Between the two top hatches of a drone's foam fuselage we need a hard bridge that both hatches lock to and that carries the radio antenna. Datum: y aft from the nose, z up from the ground.

The hatches leave y 330 to 372. The fuselage's top is at z 185 on the centre line and curves down to both sides. From each hatch a sprung bolt, 6 mm wide, reaches 3 mm under the bridge's edge, with its top at z 183.25. When a hatch is pressed shut, the bolt's ramp slides over that edge. In flight each bolt pulls up with about 5 N.

The antenna stands upright at y 350 and is 178 mm long, with a 12.4 mm base. Its jack has a 6.35 mm thread, and a hexagon 8 mm across flats that bears from below. The jack is glued to the bridge, and the bridge to the foam.

It stays in full sun. One per aircraft, 1,000 a year.

Foam would wear under the bolts and crush under the jack, so a hard skin goes over it. ASA stands sunlight, and injection moulding gives the curved shape in one step.

The plate is an arch 2 mm thick, 42 mm long and 126 mm wide. The 2 mm are measured upright: square to its surface, the plate thins to 1.75 mm at its sides. It follows the fuselage and stands 0.3 mm proud. On the centre line its underside is at z 183.3, just above the bolts' tops, so the hatches lock with almost no lift.

An antenna needs a flat seat. The arch falls only 0.02 mm within 7 mm of the centre line, so it would do as it is. A round pad 14 mm across raises the top by 0.3 mm to z 185.6. Below it a 12 mm recess, 0.3 mm deep, takes the hexagon with room for its corners. Neither is needed, and both can be left out. The plate is again 2 mm thick there, with a 6.5 mm hole for the thread.

The part in FreeCAD (millimetres):

```python
"""Deck plate."""

import FreeCAD as App
import Part
from FreeCAD import Vector

FUSELAGE = [(0, 2, 95, 99, 2, 2), (3, 10, 85, 108, 2, 2), (10, 18, 76, 117, 2.1, 2.1), (35, 35, 61, 135, 2.2, 2.3),
            (80, 58, 46, 157, 2.3, 2.6), (150, 77, 33, 173, 2.4, 3), (240, 88, 29, 182, 2.6, 3.6), (330, 92, 29, 185, 2.8, 4.2),
            (480, 93, 29, 185, 3, 4.6), (600, 89, 29, 178, 3, 4.4), (700, 78, 35, 171, 3, 3.6), (800, 65, 45, 164, 3, 3.2),
            (915, 53, 56, 157, 3, 3), (1050, 45, 73, 148, 3, 3), (1160, 41, 87, 142, 3, 3), (1192, 39, 92, 139, 3, 3),
            (1200, 35, 96, 134, 3, 3)]
DECK = (330, 372, 63, 2)  # from y to y, half width, thickness
ROD_ANTENNA_Y = 350


def post(x, y, z0, z1, d):
    """An upright round of diameter d from z0 to z1."""
    return Part.makeCylinder(d / 2, z1 - z0, Vector(x, y, z0))


def between(rows, at):
    """The row at that place, on curves that pass through all rows and never overshoot them."""
    steps = [b[0] - a[0] for a, b in zip(rows, rows[1:])]
    rates = [[(v - u) / h for u, v in zip(a, b)] for a, b, h in zip(rows, rows[1:], steps)]
    slopes = [rates[0], *([2 * p * q / (p + q) if p * q > 0 else 0 for p, q in zip(a, b)] for a, b in zip(rates, rates[1:])), rates[-1]]
    k = min(max(sum(r[0] <= at for r in rows) - 1, 0), len(steps) - 1)
    t, h = (at - rows[k][0]) / steps[k], steps[k]
    return [(1 + 2 * t) * (1 - t) ** 2 * a + t * (1 - t) ** 2 * h * p + t * t * (3 - 2 * t) * b + t * t * (t - 1) * h * q
            for a, b, p, q in zip(rows[k], rows[k + 1], slopes[k], slopes[k + 1])]


def deck_arch(drop):
    """Points across the deck plate, so far under the skin."""
    _, half, bottom, top, above, _ = between(FUSELAGE, (DECK[0] + DECK[1]) / 2)
    return [Vector(x, DECK[0], (top + bottom) / 2 + (top - bottom) / 2 * (1 - abs(x / half) ** above) ** (1 / above) - drop)
            for x in (DECK[2] * k / 6 for k in range(-6, 7))]


def spline(points):
    """A smooth edge through the points."""
    curve = Part.BSplineCurve()
    curve.interpolate(points)
    return curve.toShape()


DECK_SEAT = 185.6


def make_deck_plate():
    y0, y1, _, thick = DECK
    top, under = deck_arch(-0.3), deck_arch(thick - 0.3)
    profile = Part.Wire([
        spline(top),
        Part.LineSegment(top[-1], under[-1]).toShape(),
        spline(under[::-1]),
        Part.LineSegment(under[0], top[0]).toShape(),
    ])
    deck = Part.Face(profile).extrude(Vector(0, y1 - y0, 0))
    deck = deck.fuse(post(0, ROD_ANTENNA_Y, DECK_SEAT - 1.5, DECK_SEAT, 14)).removeSplitter()
    deck = deck.cut(post(0, ROD_ANTENNA_Y, 170, 190, 6.5))
    return deck.cut(post(0, ROD_ANTENNA_Y, 170, DECK_SEAT - thick, 12))


result = make_deck_plate()
Part.show(result)
```
